This part closes the top of a welded steel tank, one for hydraulic oil and one for fuel in each mobile machine, so 120 a year. The tank's 3 mm walls measure 320 × 300 mm outside; a removable cover of 220 × 200 mm, centred 40 mm rearward of the tank's centre and carrying a filter and filler of about 2 kg, seals on it through a 2 mm gasket and is held by eight M6 screws, at 100 mm to each side, at 90 mm front and rear, and at 96 × 86 mm in the corners, all from the cover's centre. A hand with a rag must get in to clean the tank, which is shaken by breaker work and must not leak.

The gasket needs a flat, stiff seat and the screws need thread, and both ask for more than the walls' 3 mm. I take 6 mm S235, which gives M6 one diameter of engagement without welded nuts. It is laser-cut, tapped and then welded on.

The plate is 330 × 310 mm, so it stands 5 mm beyond the walls all round. That ledge takes a fillet weld from outside.

The opening is 180 × 160 mm, with 30 mm corners, and lets a hand through. It leaves a 20 mm land under the cover's edge on every side, with the screws near its middle and at most 96 mm apart. The tapped holes go through into the tank, so the screws are set with thread locker to stop oil creeping up the threads.

The part in CadQuery (millimetres):

```python
"""Tank top."""

import cadquery as cq

TANK = (320, 300, 400)
TANK_TOP_T = 6
TANK_COVER_AT = (0, 40)
TANK_COVER = (220, 200)
TANK_OPENING = (180, 160)


def cover_screws():
    x, y = ((outer + inner) / 4 for outer, inner in zip(TANK_COVER, TANK_OPENING))
    return [(i * (x - 4 * abs(j)), j * (y - 4 * abs(i))) for i in (-1, 0, 1) for j in (-1, 0, 1) if i or j]


opening = (
    cq.Workplane("XY")
    .box(*TANK_OPENING, TANK_TOP_T, centered=(True, True, False))
    .edges("|Z")
    .fillet(30)
    .translate((*TANK_COVER_AT, 0))
)

plate = (
    cq.Workplane("XY")
    .box(TANK[0] + 10, TANK[1] + 10, TANK_TOP_T, centered=(True, True, False))
    .edges("|Z")
    .fillet(8)
    .cut(opening)
    .faces(">Z")
    .workplane(origin=(*TANK_COVER_AT, TANK_TOP_T))
    .pushPoints(cover_screws())
    .hole(6)
)

result = plate
```
